Three equal supports hold a loose cover plate over the open end of a vertical pump tube inside a vacuum chamber; 180 supports are needed a year.

Measure from the tube's axis and top rim:
- The tube is 304L, 104 mm outside and 100 mm inside, and stands 30 mm above the chamber floor. Its bore must stay clear.
- The cover is 2 mm thick, 180 mm across and weighs 0.4 kg. Its underside belongs 35 mm above the rim.
- It has slots 8.6 mm radially by 2.6 mm across, centred at 75 mm radius, 120° apart. The supports locate it there, and it must drop on and lift off by hand.
- Gas flows between the supports to the tube, so they should block little.
- No joint may trap gas. Bakes reach 150 °C.

Seen from the tube, each support is only a 2 mm edge, so it blocks little of the gas flow. It is a flat profile, laser cut from 304L sheet and tumbled, with no bends.

Its height sets itself: a 2 mm nose hooks over the tube's rim and ends flush with the bore. Below it, a foot runs 15 mm down the outside of the tube. That edge is welded on one side only, so no gas is shut in, and it ends 15 mm above the floor.

The arm leans outward to a 16 mm wide top, 35 mm above the rim. In the middle stands an 8 mm wide tab, leaving a 4 mm shoulder on each side for the cover. The tab is 8 mm high, so it passes through the 2 mm cover and stands 6 mm clear. Its corners are cut back 2 mm to guide the slot on.

The part in CadQuery (millimetres):

```python
"""Baffle leg."""

import cadquery as cq

TUBE_D = 104
TUBE_WALL = 2
TUBE_BORE = TUBE_D - 2 * TUBE_WALL
BAFFLE_T = 2
BAFFLE_GAP = 35
LEG_R = 75
LEG_W = 16
FOOT_L = 15
HEEL = 4
TAB_W = 8
TAB_H = 8
TAB_LEAD = 2


def leg_outline():
    """Foot on the tube, shoulders, tab and the nose that hooks on the rim, as (radius, height over the rim)."""
    inner, outer, foot, nose = LEG_R - LEG_W / 2, LEG_R + LEG_W / 2, TUBE_D / 2, TUBE_BORE / 2
    tab_in, tab_out, top = LEG_R - TAB_W / 2, LEG_R + TAB_W / 2, BAFFLE_GAP + TAB_H
    tab = [(tab_out, BAFFLE_GAP), (tab_out, top - TAB_LEAD), (tab_out - TAB_LEAD, top),
           (tab_in + TAB_LEAD, top), (tab_in, top - TAB_LEAD), (tab_in, BAFFLE_GAP)]
    return [(foot, -FOOT_L), (foot + HEEL, -FOOT_L), (outer, BAFFLE_GAP - HEEL), (outer, BAFFLE_GAP), *tab,
            (inner, BAFFLE_GAP), (nose, HEEL), (nose, 0), (foot, 0)]


result = cq.Workplane("XZ").polyline(leg_outline()).close().extrude(BAFFLE_T / 2, both=True)
```
